Under a spray tank, a hand-tightened cap closes the outlet, and this ring seals it. The neck ends in a flat face from 24 to 29.6 mm in diameter. The cap's flat floor lies opposite, inside an M32 x 2 thread, and a strainer with a flange 20.8 mm across and 1 mm thick stands on that floor and has to be kept central. The liquid's own head is the only pressure, about 0.02 bar. Crop chemicals, some with solvents, stay in contact at 0 to 50 °C, and the cap is opened often for cleaning. 2,000 a year are wanted.

With so little pressure, chemistry picks the material. FKM resists the oily and aromatic solvents in crop chemicals, which would swell EPDM.

The ring is flat, so it is cut from 2 mm sheet on a steel-rule die. Its outside is 29.4 mm, which passes the cap's thread and covers nearly all of the neck's face. Its hole is 20 mm, 0.8 mm less than the strainer's flange. The ring therefore grips the flange, and the two stay together when the cap is taken off. Only their weight keeps them in the cap, so it is lowered upright, with an eye on the ring in case it sticks to the neck. Below its thread the cap's bore is a plain 32 mm, in which the ring can stray 1.3 mm from the middle. That keeps the strainer central enough: its flange has 1.6 mm of room all round in the neck, and the ring still covers at least 1.4 mm of the neck's face, which is ample for 0.02 bar.

The cap is tightened until 1.75 mm remain, a squeeze of an eighth. Hand force reaches that on a land 2.7 mm wide. The neck's bore of 24 mm clears the strainer's flange, so the neck presses on rubber alone.

CAD program (FreeCAD, mm):

```python
"""Outlet gasket."""

import FreeCAD as App
import Part
from FreeCAD import Vector

STRAINER = (16, 28, 20.8, 0.3, 36)
OUTLET_D = 32
GASKET_T = 2


def make_ring(outer, inner, length):
    return Part.makeCylinder(outer / 2, length).cut(Part.makeCylinder(inner / 2, length))


OUTLET_GASKET = (OUTLET_D - 2.6, STRAINER[2] - 0.8, GASKET_T)

result = make_ring(*OUTLET_GASKET)
Part.show(result)
```
